Lower shell of a drone's hull. It keeps rain and dust off the electronics and carries no flight load. Datum: the hull's middle, in the plane of the arms; z up, front at -y, mm.

- Its rim at z 0 meets the upper shell: 109 out at the waists, 125 beside the arms, 148 at the arms (on the diagonals), 131 in front.
- Four rubber boots with 39 mm necks, centred on the rim.
- Centre plate: underside at z -24, M3 nuts 86 out on the diagonals.
- Four leg flanges, 27 x 39, under the plate at (±102.7, ±52).
- Below the flanges, 22 mm legs lean out by 15.5 degrees. Under the two flanges at x -102.7, 3 mm outriggers, up to 39 wide, run out past the side wall at z -34 to -37.
- Air may enter only by a 92 x 39 grille in front, centred at z -38, with screws at x ±40.
- Floor grommets: 27 mm at (-74, ±16), 13 mm at (71, 22).
- At z -12: 13 mm grommet at (-109, -14); 6.5 mm antenna holes in front at x -40 and in the +x side at y -70.
- Equipment below reaches z -82, and z -64 round (-71, 56) and (-47, -78).
- 2,000 a year, outdoors.

An outdoor cover with a curved rim and many openings, wanted 2,000 times a year, suits injection moulding. I use ASA, which stands sunlight, with a 2.4 mm wall. The sides lean 3 degrees so that the shell leaves its tool, and slides form the intake and the holes in the walls.

The grille reaches down to z -57.5, so the front swells into a chin about 64 mm deep, with a flat pad for the grille. Behind it the belly rises. The floor grommets need flat ground, so they sit in hollows at z -40, beside a 52 mm keel.

Four screw wells climb from the belly to the centre plate and end in 2 mm floors, so short M3 screws hold the shell.

Each leg flange gets a well of its own. It reaches up to the plate with 0.7 mm of play round the flange, which leaves the filter as the main way in for air. Ribs behind the pad give the grille's screws enough to bite.

The part in build123d (millimetres):

```python
"""Hull tub."""

import functools
from math import cos, hypot, radians, sqrt, tan
from build123d import *

ARM_Z = 425
ARM_HEADINGS = (45, 135, 225, 315)
SIDES = (-1, 1)
SKID_X, SKID_Z, STRUT_Y, LEG_LEAN = 210, 16, 52, 15.5
UP = (0, 0, 1)
DOWN = (0, 0, -1)
EAST = (1, 0, 0)
M3_CLEAR = 3.4
ST29_PILOT = 2.3
DRAFT, SLIGHT = 1, 0.6  # usual draft, and that of seats and polished walls
STRUT_TO = 394
PLATE_T = 2
CLAMP_H = 44
DECK = -CLAMP_H / 2
TUB_WELL_R = 86
HULL_WALL, HULL_DRAFT, HULL_FILLET = 2.4, 3, 1.2
HULL_WAIST, HULL_HALF, HULL_CORNER, NOSE_FRONT = 109, 125, 148, 131  # from the middle to the waists, the lobes' shoulders, the lobes' ends and the nose
LOBE_EDGE, LOBE_CREST = HULL_CORNER * sqrt(2) - HULL_HALF, 12
SIDE_PLAN = ((16, HULL_WAIST), (36, 110), (62, HULL_HALF), (69, HULL_HALF), (LOBE_EDGE, HULL_HALF))  # corners that the seam rounds off: along half a side, and out
NOSE_PLAN = ((14, NOSE_FRONT), (40, NOSE_FRONT), (54, NOSE_FRONT), (63, 120), (LOBE_EDGE, HULL_HALF))
HULL_RINGS, HULL_TURN, HULL_SECTIONS = (0.86, 0.7, 0.54, 0.38, 0.26, 0.2), 26, 40  # rings of belly and crown, as shares of the seam; most height over which a wall turns in
TUB_BELLY = -40
TUB_KEEL = -52
TUB_HOLLOW = (33, 40, 40, 40, 43)  # heights between the ridges: at the wall's turn, and at the first four rings
TUB_RIDGES = (  # heading, half width of the crest, width of the flank, heights
    (-90, 46, 32, (65, 63, 59, 55, 53)),  # chin
    (-45, 4, 38, (33, 45, 48, 47, 47)),  # front lobe
    (49, 4, 38, (44, 60, 56, 50, 50)),  # rear lobe, with its bulge
    (90, 22, 40, (42, 50, 52, 52, 52)),  # tail of the keel
)
WELL_D, WELL_L, WELL_FLOOR, WELL_WALL = 8, 32, 2, 1.6
LEG_WELL_PLAY, LEG_WELL_WALL = 0.7, 1.2
BOOT_NECK = 39
INTAKE_Z, INTAKE_WINDOW, INTAKE_PAD = -38, (64, 24), 0.2
GRILLE_W = 92
GRILLE_H = 39
GRILLE_DEPTH = 10
GRILLE_SCREW = 40
LEAD_X, LEAD_Y, LEAD_GROMMET = -74, 16, (12, 27, 31)  # bore that grips the lead, panel hole that passes a QS8, flange
PAYLOAD_PORT, SMALL_GROMMET = (71, 22), (9, 13, 17)
PORT_Z = -12
SMA_HOLE = 6.5
FRONT_SMA, SIDE_SMA, MAST_PORT = -40, -70, 14  # along their walls
FLANGE_X = (-14, 13)
FLANGE_W = 39
FLANGE_T = 10
OUTRIGGER_T = 3
BASE = (Align.CENTER, Align.CENTER, Align.MIN)


def slope(degrees):
    return tan(radians(degrees))


def spot(place, point=(0, 0, 0)):
    """A point of a place, in the frame that the place stands in."""
    return tuple((place * Pos(*point)).position)


def way(place, direction):
    return tuple(Vector(spot(place, direction)) - place.position)


def outline(points, plane=Plane.XZ, radius=0):
    with BuildSketch(plane) as sketch:
        with BuildLine():
            Polyline(*points, close=True)
        make_face()
        if radius:
            fillet(sketch.vertices(), radius)
    return sketch.sketch


def rounded(plane, width, height, radius, at=(0, 0)):
    with BuildSketch(plane) as sketch:
        with Locations(at):
            RectangleRounded(width, height, radius)
    return sketch.sketch


def level(z):
    return Plane.XY.offset(z)


def peg(at, along, d, length, mode=Mode.ADD, end_d=None):
    """A cylinder, or a cone that ends at end_d, on the part that is being built."""
    with Locations(Plane(at, z_dir=along)):
        if end_d is None:
            Cylinder(d / 2, length, align=BASE, mode=mode)
        else:
            Cone(d / 2, end_d / 2, length, align=BASE, mode=mode)


def bore(at, along, d, length, end_d=None):
    peg(at, along, d, length, Mode.SUBTRACT, end_d)


def drill(holes):
    for h in holes:
        bore(h["at"], h["along"], h["d"], h["depth"])
        bore(Vector(h["at"]) + Vector(h["along"]) * h["depth"], h["along"], h["d"], 0.3 * h["d"], 0)
        if "tap" in h:
            bore(h["at"], h["along"], h["tap"], h["tap_depth"])


def spun(profile, axis=Axis.Z, mode=Mode.ADD):
    """Revolves a closed profile of (diameter, length along the axis)."""
    revolve(outline([(d / 2, s) if axis == Axis.Z else (s, d / 2) for d, s in profile]), axis, mode=mode)


def turned(profile, holes=()):
    with BuildPart() as piece:
        spun(profile)
        drill(holes)
    return piece.part


def tube(d, inside, length, holes=()):
    return turned([(inside, 0), (d, 0), (d, length), (inside, length)], holes)


CENTRE = Pos(0, 0, ARM_Z)
FLIP = Rot(180, 0, 0)
QUARTERS = [Rot(0, 0, heading) for heading in ARM_HEADINGS]
TUB_WELLS = [quarter * Pos(TUB_WELL_R, 0, 0) for quarter in QUARTERS]
LEGS = [Rot(0, 0, turn) * Pos(SKID_X, 0, SKID_Z) * Rot(0, -LEG_LEAN, 0) for turn in (180, 0)]
STRUTS = [leg * Pos(0, side * STRUT_Y, 0) for leg in LEGS for side in SIDES]
FLANGE = Pos(0, 0, (ARM_Z + DECK - PLATE_T - SKID_Z) / cos(radians(LEG_LEAN)) - STRUT_TO) * Rot(0, LEG_LEAN, 0)
FLANGES = [strut * Pos(0, 0, STRUT_TO) * FLANGE for strut in STRUTS]


def on_wall(heading, half, along, z):
    """A place on the outside of the tub's leaning wall: z points out, y up."""
    return Rot(0, 0, heading) * Pos(half + z * slope(HULL_DRAFT), along, z) * Rot(0, 90 + HULL_DRAFT, 0) * Rot(0, 0, 90)


INTAKE = Pos(0, -NOSE_FRONT - INTAKE_PAD - (INTAKE_Z + GRILLE_H / 2) * slope(HULL_DRAFT), INTAKE_Z) * Rot(90, 0, 0)
SMA_PORTS = [on_wall(270, NOSE_FRONT, FRONT_SMA, PORT_Z), on_wall(0, HULL_HALF, SIDE_SMA, PORT_Z)]
SIDE_PORT = on_wall(180, HULL_WAIST, MAST_PORT, PORT_Z)
LEAD_PORTS = [Pos(LEAD_X, -side * LEAD_Y, TUB_BELLY) * FLIP for side in SIDES]
BELLY_PORT = Pos(*PAYLOAD_PORT, TUB_BELLY) * FLIP


def seam_corners():
    """The right half of the polygon that the seam rounds off, from the nose to the tail."""
    side = [Vector(along, -out) for along, out in SIDE_PLAN]
    back = [Vector(-p.X, p.Y) for p in reversed(side)]
    lobe = [Vector(across * LOBE_CREST, -HULL_CORNER) for across in SIDES]
    runs = ((0, [Vector(along, -out) for along, out in NOSE_PLAN]), (45, lobe), (90, back + side), (135, lobe), (180, back))
    return [p.rotate(Axis.Z, turn) for turn, points in runs for p in points]


def beside(ring, k):
    return ring[k] - ring[k - 1], ring[(k + 1) % len(ring)] - ring[k]


def inward(ring, k):
    return Vector(UP).cross(sum((run.normalized() for run in beside(ring, k)), Vector())).normalized()


def seam_ring(inset=0):
    """The whole polygon, with its corners cut: a rib of the hull starts at each point."""
    right = seam_corners()
    corners = [Vector(-p.X, p.Y) for p in reversed(right)] + right
    ring = [p + run * side / 4 for k, p in enumerate(corners) for side, run in zip(SIDES, beside(corners, k))]
    return [p + inward(ring, k) * inset for k, p in enumerate(ring)]


def faired(points):
    """The spline that rounds off the corners of an open polygon."""
    spans = len(points) - 2
    return Edge.make_bspline(points, [0, 0, *range(spans + 1), spans, spans], 2)


def fair(ring):
    """A closed polygon, rounded off in two halves."""
    halves = (ring[:len(ring) // 2], ring[len(ring) // 2:])
    return Wire([faired([(other[-1] + half[0]) / 2, *half, (half[-1] + other[0]) / 2]) for half, other in (halves, halves[::-1])])


def swell(point, ring, hollow, ridges):
    """The hull's height over a point of one ring: the ridges rise from the hollow, and blend where they meet."""
    rises, share = [], (1, *HULL_RINGS)[ring]
    for heading, crest, flank, heights in ridges:
        along, across, _ = Vector(abs(point.X), point.Y).rotate(Axis.Z, -heading)
        off = (hypot(min(along, 0), across) - crest * share) / (flank * sqrt(share))
        rises.append((heights[ring] - hollow[ring]) * cos(radians(90 * min(max(off, 0), 1))) ** 2)
    return hollow[ring] + hypot(*rises)


@functools.cache
def hull_sections(hollow, ridges, middle):
    """Rings of points across the ribs; they lie closest at the seam."""
    seam, up, ribs = seam_ring(), Vector(0, 0, middle).normalized(), []
    for k, foot in enumerate(seam):
        turn, *heights = (swell(foot * share, ring, hollow, ridges) for ring, share in enumerate((1, *HULL_RINGS[:-2])))
        points = [foot + (up + inward(seam, k) * slope(HULL_DRAFT)) * z for z in (0, turn * turn / (turn + HULL_TURN), turn)]
        points += [foot * share + up * z for share, z in zip(HULL_RINGS, (*heights, abs(middle), abs(middle)))]
        ribs.append(faired(points).positions([(n / HULL_SECTIONS) ** 1.5 for n in range(HULL_SECTIONS + 1)]))
    return list(zip(*ribs))


def hull_body(hollow, ridges, middle, inset):
    """One half of the hull, lofted from the seam to the keel or crown; with an inset, the room in it."""
    rings, up = hull_sections(hollow, ridges, middle), Vector(0, 0, middle).normalized()
    flank = [[p + (after[k] - before[k]).cross(sum(beside(ring, k), Vector())).normalized() * inset * up.Z for k, p in enumerate(ring)]
             for before, ring, after in zip(rings, rings[1:], rings[2:])]
    return Solid.make_loft([fair(ring) for ring in (seam_ring(inset), *flank, [p - up * inset for p in rings[-1]])])


@functools.cache
def tub_body(inset=0):
    return hull_body(TUB_HOLLOW, TUB_RIDGES, TUB_KEEL, inset)


def wells(places, z, along):
    """The hollows of the screw wells that reach from a shell to its centre plate."""
    with BuildPart() as hollows:
        for place in places:
            foot = Vector(spot(place, (0, 0, z)))
            peg(foot + Vector(along) * WELL_FLOOR, along, WELL_D, WELL_L, end_d=WELL_D + 2 * WELL_L * slope(DRAFT))
            peg(foot, along, M3_CLEAR, WELL_FLOOR)
    return hollows.part


def well_walls(places, z, along):
    for place in places:
        bore(spot(place, (0, 0, z)), along, WELL_D + 2 * WELL_WALL, WELL_L, WELL_D + 2 * WELL_WALL + 2 * WELL_L * slope(DRAFT))


def leg_wells(grow, mode=Mode.ADD):
    """Wells that reach up to the lower plate round each leg, so that the air comes in by the filter."""
    for flange in FLANGES:
        mouth = rounded(Plane(CENTRE.inverse() * flange), FLANGE_X[1] - FLANGE_X[0] + 2 * grow, FLANGE_W + 2 * grow, 4 + grow, (sum(FLANGE_X) / 2, 0))
        extrude(mouth, -WELL_L, taper=-DRAFT, mode=mode)


def tub_wells():
    with BuildPart() as hollows:
        add(wells(TUB_WELLS, DECK - PLATE_T, DOWN))
        leg_wells(LEG_WELL_PLAY)
        for flange in FLANGES:  # their skirts end above the outriggers
            extrude(rounded(Plane(CENTRE.inverse() * flange).offset(OUTRIGGER_T - FLANGE_T), 2 * FLANGE_X[1], FLANGE_W + LEG_WELL_PLAY, 4, (FLANGE_X[1] + 4, 0)), -WELL_L, taper=-DRAFT)
    return hollows.part


def arm_ports():
    with BuildPart() as ports:
        for quarter in QUARTERS:
            peg(spot(quarter, (HULL_CORNER - 8, 0, 0)), way(quarter, EAST), BOOT_NECK, 10)
    return ports.part


def tub_openings():
    with BuildPart() as openings:
        for port, size in (*((port, LEAD_GROMMET) for port in LEAD_PORTS), (BELLY_PORT, SMALL_GROMMET)):
            peg(spot(port, (0, 0, HULL_WALL)), UP, size[1], 3 * HULL_WALL)
    return openings.part


def tub_intake():
    with BuildPart() as window:
        extrude(rounded(Plane(INTAKE), *INTAKE_WINDOW, 4), -3 * HULL_WALL, taper=DRAFT)
        for side in SIDES:
            peg(spot(INTAKE, (side * GRILLE_SCREW, 0, 0)), way(INTAKE, DOWN), ST29_PILOT, GRILLE_DEPTH)
    return window.part


def intake_pad():
    """The flat that the grille lies on."""
    with BuildPart() as flat:
        extrude(rounded(Plane(INTAKE), GRILLE_W, GRILLE_H, 6), -2 * HULL_WALL, taper=-DRAFT)
    return flat.part


def wall_port(port, d):
    """A level hole through the leaning wall."""
    return Plane(spot(port, (0, 0, -HULL_WALL / 2)), z_dir=way(port, UP)[:2]) * Pos(0, 0, -HULL_WALL) * tube(d, 0, 2 * HULL_WALL)


def wall_ports():
    return [*(wall_port(port, SMA_HOLE) for port in SMA_PORTS), wall_port(SIDE_PORT, SMALL_GROMMET[1])]


def round_roots(room):
    """Rounds the corners in which the screw wells meet the shell."""
    fillet([edge for skin in room.faces().filter_by(GeomType.BSPLINE) for wire in skin.inner_wires() for edge in wire.edges()], HULL_FILLET)


@functools.cache
def tub_room():
    with BuildPart() as room:
        add(tub_body(HULL_WALL))
        well_walls(TUB_WELLS, DECK - PLATE_T, DOWN)
        round_roots(room)
        leg_wells(LEG_WELL_PLAY + LEG_WELL_WALL, Mode.SUBTRACT)
        for side in SIDES:  # ribs that take the grille's screws
            extrude(rounded(level(INTAKE_Z + 3), 4.8, 8, 1, (side * GRILLE_SCREW, 4 - NOSE_FRONT)), -WELL_L, taper=-SLIGHT, mode=Mode.SUBTRACT)
    return room.part


with BuildPart() as tub:
    add(tub_body())
    add(intake_pad())
    for hollow in (tub_room(), tub_wells(), arm_ports(), tub_openings(), tub_intake(), *wall_ports()):
        add(hollow, mode=Mode.SUBTRACT)

result = tub.part
```
